A prosthetic foot needs a forefoot spring that lets the toes bend up at push-off and then straightens them. Heights are from the ground under the ball, lengths ahead of the vertical screw axis. Behind it is a wooden keel: its belly starts at 26 mm, 31 mm high, and falls forward at 10° to a nose of 8 mm radius, whose tip is at 82 mm. Behind 26 mm lies a soft heel cushion. A 2 mm fabric strap is glued under the belly from 29 mm on and runs on from it at the same slope to 128 mm, with three 8 mm holes at 113 mm. A foam skin at least 3 mm thick must fit outside, within a foot whose big toe ends at 202 mm and which has a sandal gap beside that toe, 52 mm deep. Each step pushes 1,950 N up at about 125 mm, and the toes should give 25 to 45 mm. Yearly need: 6,000.

The spring has to bend some 20° each step and return, so it is a dense polyurethane elastomer of about 10 MPa and 1.1 g/cm³. Poured into a mould with the keel, strap and heel cushion as its insert, it bonds to all three as it cures and needs no fitting.

It cups the keel's nose and laps 56 mm back under the belly, from 82 to 26 mm, which gives the bond a long area. Under the belly the strap lies between the keel and the elastomer, and ahead of it inside the elastomer, which fills the three holes, so the strap's grip on the elastomer does not rest on the bond alone. Its pull passes into the keel through the glue under the belly.

It reaches 192 mm ahead in the big toe, which pushes off last. Beside it, the body ends at 160 mm, at the knuckles of the small toes, and leaves their ends to the softer skin. A cleft between the two keeps clear of the sandal gap.

CAD program (FreeCAD, mm):

```python
"""Inner foot.

The screw's axis is the z axis, and z = 0 is the ground under the ball. The toes point toward -x, so lengths ahead of the screw are negative here; the inner side is toward -y.
This part has no nails, no flash and no upturned seam: the code for them has no effect here.
"""

import FreeCAD as App
import Part
from FreeCAD import Vector
import math

HEEL_HEIGHT = 10
SYSTEM_HEIGHT = 67  # heel sole to the centre of the dome on the metal adapter, which sits on the keel and joins it to the leg
DOME_SINK = 11.5  # the dome's centre lies this far under the top face
TOP = HEEL_HEIGHT + SYSTEM_HEIGHT + DOME_SINK
NAIL_FULL, NAIL_EDGE, NAIL_ALONG = 2.3, 0.6, 0.7  # how full a nail's oval is (2: an ellipse); the rounding of its free edge; its vault lengthwise, as a share of that across
INNER_ROWS = [
    (55, -27, 18, 41, 29, 95, 90, 19, 11, 1.9, 3.3),
    (35, -27, 20, 54, 27, 98, 106, 14, 14, 1.9, 3.8),
    (15, -28, 24, 69, 24, 106, 111, 13, 18, 1.9, 4),
    (-5, -29, 29, 73, 23, 101, 117, 17, 18, 1.6, 4),
    (-25, -29, 32, 65, 21, 101, 106, 20, 18, 1.2, 3.9),
    (-45, -27, 38, 52, 18, 91, 74, 20, 16, 1.4, 3.8),
    (-65, -25, 44, 40, 16, 80, 51, 17, 12, 1.6, 3.8),
    (-85, -24, 49, 30, 14, 73, 34, 11, 9, 1.8, 3.6),
    (-105, -25, 52, 23, 12, 55, 25, 5, 6, 1.9, 3.4),
    (-125, -30, 51, 16, 12, 37, 25, 5, 4, 2.1, 3.3),
    (-145, -26, 46, 16, 13, 32, 23, 9, 8, 2.5, 3.1),
    (-165, -22, 40, 18, 14, 30, 22, 12, 8, 2.8, 3),
    (-185, -21, 42, 19, 15, 27, 22, 15, 12, 3, 3),
    (-205, -18, 42, 21, 16, 25, 22, 16, 15, 3, 3),
]
INNER_SWELLS = [(3, 80, -1, 22, 14, 6), (2, 86, 1, 22, 16, 7), (34, 80, -1, 19, 28, -4)]
INNER_TOES = [
    dict(tip=-192, round=7, full=(1.5, 1.5), lanes=16, knuckles=[], nail=None,
         rows=[(-106, None, -13, 44, 6), (-130, None, -14, 33, 8), (-154, None, -13, 29, 13), (-178, None, -6, 25, 13), (-202, None, -6, 23, 15)]),
    dict(tip=-160, round=13, full=(1.8, 1.8), lanes=22, knuckles=[], nail=None,
         rows=[(-110, -5, None, 32, 5), (-130, -3, None, 25, 7), (-150, 2, None, 20.5, 11), (-170, 7, None, 20, 11)]),
]
INNER = dict(rows=INNER_ROWS, toes=INNER_TOES, swells=INNER_SWELLS, heel_round=28, heel_lean=0.25, land=1, flash=0, cleft=-137, spring=0, steps=22)
HEEL_BULGE_Z = 31  # the back of the heel leans forward about this height
FOREFOOT_X = -90  # from here on the sections follow the toes
TOE_ROOT_LENGTH, TOE_ROOT_SKEW, TOE_ROOT_LEAD = 26, 0.7, 3  # the toes grow out of the instep along a slanted line, which starts this far behind the sandal gap
CLEFT_LIP = (6, 16)  # how far back the sandal gap's root is rounded, above and below
CLEFT_HOLLOW, CLEFT_HOLLOW_SIZE = (0.2, 0.55), (14, 6.5)  # the foot thins toward it by these shares, above and below; half length and half width of those hollows
SPRING_LENGTH = 15  # the part of the big toe's seam that turns up
GROOVE_SHARPNESS = 5  # the higher, the less the grooves between the toes are filled
FLANK_CROWD, SEAM_CROWD, TOE_CROWD = 0.15, 0.3, 0.7  # how the surface's points gather at the flanks, at the seam and over the nails
KEEL_UNDER, KEEL_SLOPE = 46, 30  # the underside crosses the screw's axis at this height and rises rearward
BELLY_X, BELLY_SLOPE = -26, 10  # ahead of the heel wedge the underside is flatter: the strap is glued to it, and the inner foot laps under both
NOSE_X, NOSE_R, NOSE_SLOPE = -82, 8, 68  # the round nose that the forefoot bends over
BROW_Z = 56  # from here up the keel's front is upright, so that the inner foot ends in no feather edge
STRAP_T, STRAP_CORNER = 2, 6
STRAP_REAR, STRAP_FRONT = (-3, -17, 25), (-104, -13, 42)  # x; y of the inner and outer edge
STRAP_HOLE_D, STRAP_HOLES = 8, [(-88, y) for y in (-2, 13, 28)]  # the inner foot keys through these


def mix(a, b, t):
    return a + (b - a) * t


def ease(t):
    """A smooth step from 0 to 1."""
    t = min(max(t, 0), 1)
    return t * t * (3 - 2 * t)


def crowded(t, within):
    """From 0 to 1, but with even steps of t crowding toward 0 within this share of the way."""
    return t * t * (1 + within) / (t + within)


def arch(rise, full):
    """The height of a rounded section, from 0 at its edge (rise 0) to 1 at its crown (rise 1)."""
    rise = min(max(rise, 0), 1)
    return math.sqrt(full * rise / (full * rise + 1 - rise))


def faired(rows, x):
    """The sizes at x, on fair curves (cubic B-splines) along evenly spaced rows."""
    v = (x - rows[0][0]) / (rows[1][0] - rows[0][0])
    k = min(max(math.floor(v), 0), len(rows) - 2)
    t = min(max(v - k, 0), 1)
    w = [(1 - t) ** 3 / 6, (3 * t**3 - 6 * t * t + 4) / 6, (-3 * t**3 + 3 * t * t + 3 * t + 1) / 6, t**3 / 6]
    if k == 0:
        w = [0, w[1] + 2 * w[0], w[2] - w[0], w[3]]
    if k == len(rows) - 2:
        w = [w[0], w[1] - w[3], w[2] + 2 * w[3], 0]
    near = [rows[min(max(k + i, 0), len(rows) - 1)][1:] for i in (-1, 0, 1, 2)]
    return [None if a is None else a * w[0] + b * w[1] + c * w[2] + d * w[3] for a, b, c, d in zip(*near)]


def station(form, x, across):
    """The body at x, at a share of its width from the inner side: x, y, the seam's z, the heights above and below it, and the share of the row's width."""
    y0, y1, seam0, seam1, roof0, roof1, sole0, sole1, full_up, full_down = faired(form["rows"], x)
    heel = 1 - (max(x - form["rows"][0][0] + form["heel_round"], 0) / form["heel_round"]) ** 2
    share, rise = 0.5 + (across - 0.5) * math.sqrt(heel), 4 * across * (1 - across)
    seam = mix(seam0, seam1, share)
    above = (mix(roof0, roof1, share) - seam) * arch(rise, full_up)
    below = (seam - mix(sole0, sole1, share)) * arch(rise, full_down) * arch(heel, full_down)
    return x, mix(y0, y1, share), seam, above, below, share


def toe_sizes(form, toe, x):
    """One toe at x: the y of its middle, its half width, and the z of its top and its underside."""
    *sides, top, under = faired(toe["rows"], x)
    y0, y1 = (flank if side is None else side for side, flank in zip(sides, faired(form["rows"], x)))
    return (y0 + y1) / 2, (y1 - y0) / 2, top + sum(high * math.exp(-(((x - at) / long) ** 2)) for at, long, high in toe["knuckles"]), under


def toe_end(toe, x):
    """What the toe's round end leaves of its section at x, from 1 to 0 at the tip."""
    return 1 - max(1 + (toe["tip"] - x) / toe["round"], 0) ** 2


def fork(form, inner, outer):
    """The x at which two neighbouring toes part."""
    def edge(toe, side):
        middle, half = toe_sizes(form, toe, x)[:2]
        return middle + side * half * math.sqrt(toe_end(toe, x))

    x = max(inner["tip"], outer["tip"])
    while x < form["cleft"] and edge(inner, 1) < edge(outer, -1):
        x += 0.1
    return min(x, form["cleft"])


def sandal_gap(form, x):
    """The gap beside the big toe at x: the y of its middle, and its half width."""
    (big, big_half, *_), (second, second_half, *_) = (toe_sizes(form, toe, x) for toe in form["toes"][:2])
    return (big + big_half + second - second_half) / 2, (second - second_half - big - big_half) / 2


def toe_lanes(form, toe, neighbours):
    """Lines in plan that start on the instep, run along one toe and end on the seam round it."""
    def border(side, x):
        middle, half = toe_sizes(form, toe, x)[:2]
        other, other_half = toe_sizes(form, neighbours[side], x)[:2] if neighbours[side] else (middle, -half)
        return middle + side * min(half, (side * (other - middle) + half - other_half) / 2)

    root, count, steps, gap = toe["tip"] + toe["round"], toe["lanes"], form["steps"], sandal_gap(form, form["cleft"])[1]
    free = {side: fork(form, *(toe, other)[::side]) if other else root for side, other in neighbours.items()}
    reach = {side: math.pi / 2 + (x - root) / (2 * toe["round"]) if x > root else math.acos((root - x) / toe["round"]) for side, x in free.items()}
    first, last = (0.5 if other else 0 for other in neighbours.values())
    for j in range(count):
        place = (j + first) / (count - 1 + first + last)
        turn = mix(-reach[-1], reach[1], place)
        side = 1 if turn > 0 else -1
        if abs(turn) <= math.pi / 2:
            end_x, across, closed = root - toe["round"] * math.cos(turn), math.sin(turn), 0
        else:
            past = (abs(turn) - math.pi / 2) / (reach[side] - math.pi / 2)
            end_x, across = mix(root, free[side], math.sin(past * math.pi / 2) ** 1.4), side
            closed = side * gap * (1 - math.sqrt(1 - min(max(1 + (end_x - form["cleft"]) / gap, 0), 1) ** 2))
        # Lanes crowd toward a flank, where the skin is steep, and their points crowd toward the seam.
        flank = place if not first else 1 - place if not last else 1
        share = crowded(flank, FLANK_CROWD) if not first else 1 - crowded(flank, FLANK_CROWD) if not last else place
        middle, half = toe_sizes(form, toe, end_x)[:2]
        aside, length = middle + across * half - mix(border(-1, end_x), border(1, end_x), share), FOREFOOT_X - end_x
        lane = []
        for k in range(steps, -1, -1):
            u = k / steps
            left = length * mix(mix(crowded(u, SEAM_CROWD), u, (1 - flank) ** 8 / 2), u**8, TOE_CROWD)
            x = end_x + left
            lane.append((x, mix(border(-1, x), border(1, x), share) + closed + aside * math.exp(-left / toe["round"]) * (1 - left / length)))
        yield lane


def with_nail(nail, x, y, z):
    """The height z of a toe's top at x, y, lowered to the bed of its nail."""
    at_x, at_y, at_z, length, width, droop, roll, splay, vault, fold = nail
    way, far = math.atan2(y - at_y, x - at_x) - math.radians(splay), math.hypot(x - at_x, y - at_y)
    along, across = far * math.cos(way), far * math.sin(way)
    rim = (abs(2 * math.cos(way) / length) ** NAIL_FULL + abs(2 * math.sin(way) / width) ** NAIL_FULL) ** (-1 / NAIL_FULL)
    plate = at_z + along * math.tan(math.radians(droop)) + across * math.tan(math.radians(roll)) - (across**2 + NAIL_ALONG * along**2) / (2 * vault)
    sunk = (z - plate + math.hypot(z - plate, NAIL_EDGE)) / 2
    return z - sunk * ease(1 - (far - rim) / fold)


def forefoot(form, x, y):
    """The body at x, y, where it runs out into the toes, in the terms of station()."""
    y0, y1 = faired(form["rows"], x)[:2]
    _, _, seam, *body, share = station(form, x, (y - y0) / (y1 - y0))
    middle, gap = sandal_gap(form, x)
    seam += form["spring"] * max(1 + (form["toes"][0]["tip"] - x) / SPRING_LENGTH, 0) ** 2 * ease((middle - y) / gap + 0.5)
    toes = []
    for toe in form["toes"]:
        at, half, top, under = toe_sizes(form, toe, x)
        above, below = (high * arch(toe_end(toe, x) - ((y - at) / half) ** 2, full) for high, full in zip((top - seam, seam - under), toe["full"]))
        toes.append((max(with_nail(toe["nail"], x, y, seam + above) - seam, 0) if toe["nail"] else above, below))
    toes = [sum(high**GROOVE_SHARPNESS for high in half) ** (1 / GROOVE_SHARPNESS) for half in zip(*toes)]
    long, wide = CLEFT_HOLLOW_SIZE
    near = math.exp(-(((x - form["cleft"]) / long) ** 2) - ((y - middle) / wide) ** 2)
    from_gap = math.hypot(max(x - form["cleft"] + gap, 0), y - middle) - gap
    body = [high * (1 - hollow * near) * arch(1 - max(1 - from_gap / lip, 0) ** 3, 1) for high, hollow, lip in zip(body, CLEFT_HOLLOW, CLEFT_LIP)]
    grown = ease((form["cleft"] + TOE_ROOT_LEAD + TOE_ROOT_SKEW * max(y, 0) - x) / TOE_ROOT_LENGTH)
    above, below = (math.sqrt(mix(a * a, b * b, grown)) for a, b in zip(body, toes))
    return x, y, seam, above, below, share


def sculpted(form, x, y, z, share):
    """A point of the body with the swellings and the heel's lean on it."""
    for at_x, at_z, side, long, high, proud in form["swells"]:
        y += side * proud * (share if side > 0 else 1 - share) ** 2 * math.exp(-(((x - at_x) / long) ** 2) - ((z - at_z) / high) ** 2)
    return Vector(x - form["heel_lean"] * ease(x / form["rows"][0][0]) * (z - HEEL_BULGE_Z), y, z)


def sections(form):
    """The points of the upper and the lower half of each section, from the heel to the line round the toes."""
    beside = [None, *form["toes"], None]
    toes = [[forefoot(form, *point) for point in lane] for i, toe in enumerate(form["toes"]) for lane in toe_lanes(form, toe, {-1: beside[i], 1: beside[i + 2]})]
    for lane in toes:
        lane[-1] = (*lane[-1][:3], 0, 0, lane[-1][5])
    heel, radius, last = form["rows"][0][0], form["heel_round"], len(toes) - 1
    xs = [heel - radius * (1 - math.cos(mix(0.03, math.pi / 2, k / 10))) for k in range(10)] + [mix(heel - radius, FOREFOOT_X, k / 22) for k in range(22)]
    lanes = [[station(form, x, mix(lane[0][5], (1 - math.cos(math.pi * i / last)) / 2, ease((x - FOREFOOT_X) / 60))) for x in xs] + lane for i, lane in enumerate(toes)]
    upper = [[sculpted(form, x, y, seam + above + form["land"], share) for x, y, seam, above, _, share in row] for row in zip(*lanes)]
    lower = [[sculpted(form, x, y, seam - below, share) for x, y, seam, _, below, share in row] for row in zip(*lanes)]
    # The flash stands out from the rim of the lower half.
    rim = [(j, 0) for j in range(len(lower) - 1)] + [(-1, i) for i in range(last + 1)] + [(j, last) for j in range(len(lower) - 2, -1, -1)]
    line = [lower[j][i] for j, i in rim]
    for (j, i), before, after in zip(rim[1:], line, line[2:]):
        lower[j][i] = lower[j][i] + Vector(before.y - after.y, after.x - before.x, 0).normalize() * form["flash"]
    return upper, lower


def fair_edge(points):
    curve = Part.BSplineCurve()
    knots = [float(k) for k in range(len(points) - 2)]
    curve.buildFromPolesMultsKnots(points, [4] + [1] * (len(points) - 4) + [4], knots, False, 3)
    return curve.toShape()


def lofted(form):
    """The solid through the sections, cut level at the top face."""
    upper, lower = sections(form)
    wires = [Part.Wire([fair_edge(a), Part.makeLine(a[-1], b[-1]), fair_edge(b[::-1]), Part.makeLine(b[0], a[0])]) for a, b in zip(upper, lower)]
    ends = [Part.Face(wires[0]), Part.makeRuledSurface(fair_edge(upper[-1]), fair_edge(lower[-1]))]
    skin = Part.Compound([*Part.makeLoft(wires, False, False, False, 8).Faces, *ends])
    skin.sewShape()
    return Part.makeSolid(skin).cut(Part.makeBox(200, 200, 60, Vector(-100, -100, TOP)))


def under_keel(x):
    """The point of the keel's underside at x, in side view."""
    return Vector(x, 0, KEEL_UNDER + x * math.tan(math.radians(KEEL_SLOPE)))


def on_belly(x):
    """The point of the keel's belly at x, in side view."""
    return Vector(x, 0, under_keel(BELLY_X).z + (x - BELLY_X) * math.tan(math.radians(BELLY_SLOPE)))


STRAP_PLACE = App.Placement(on_belly(BELLY_X), App.Rotation(Vector(0, 1, 0), -BELLY_SLOPE)) * App.Placement(Vector(0, 0, -STRAP_T), App.Rotation())


def drawn_across(wire):
    """The solid with this outline in side view, drawn out across the foot."""
    return Part.Face(wire).translated(Vector(0, -70, 0)).extrude(Vector(0, 140, 0))


def keel_room():
    """The keel in side view, drawn out across the foot."""
    belly, nose = math.radians(BELLY_SLOPE), math.radians(NOSE_SLOPE)
    centre = on_belly(NOSE_X + NOSE_R) + Vector(0, 0, NOSE_R / math.cos(belly))
    low = centre + Vector(NOSE_R * math.sin(belly), 0, -NOSE_R * math.cos(belly))
    high = centre + Vector(-NOSE_R * math.sin(nose), 0, NOSE_R * math.cos(nose))
    brow = Vector(high.x + (BROW_Z - high.z) / math.tan(nose), 0, BROW_Z)
    line = Part.makePolygon([high, brow, Vector(brow.x, 0, 2 * TOP), Vector(80, 0, 2 * TOP), under_keel(80), under_keel(BELLY_X), low])
    arc = Part.Arc(low, Vector(NOSE_X, 0, centre.z), high).toShape()
    return drawn_across(Part.Wire([*line.Edges, arc]))


def wedge_room():
    """All that lies under the keel behind its belly."""
    points = [Vector(BELLY_X, 0, 0), Vector(80, 0, 0), under_keel(80), under_keel(BELLY_X)]
    return drawn_across(Part.makePolygon(points + points[:1]))


def strap_corners():
    (rear, rear_in, rear_out), (front, front_in, front_out) = STRAP_REAR, STRAP_FRONT
    return [Vector(front, front_in, 0), Vector(rear, rear_in, 0), Vector(rear, rear_out, 0), Vector(front, front_out, 0)]


def make_sole_strap():
    corners = strap_corners()
    strap = Part.Face(Part.makePolygon(corners + corners[:1])).extrude(Vector(0, 0, STRAP_T))
    upright = [e for e in strap.Edges if abs(e.CenterOfMass.z - STRAP_T / 2) < 0.01]
    strap = strap.makeFillet(STRAP_CORNER, upright)
    for x, y in STRAP_HOLES:
        strap = strap.cut(Part.makeCylinder(STRAP_HOLE_D / 2, STRAP_T, Vector(x, y, 0)))
    return strap


part = lofted(INNER)
part = part.cut(wedge_room())
part = part.cut(keel_room())
part = part.cut(make_sole_strap().transformed(STRAP_PLACE.toMatrix()))

result = part.removeSplitter()
Part.show(result)
```
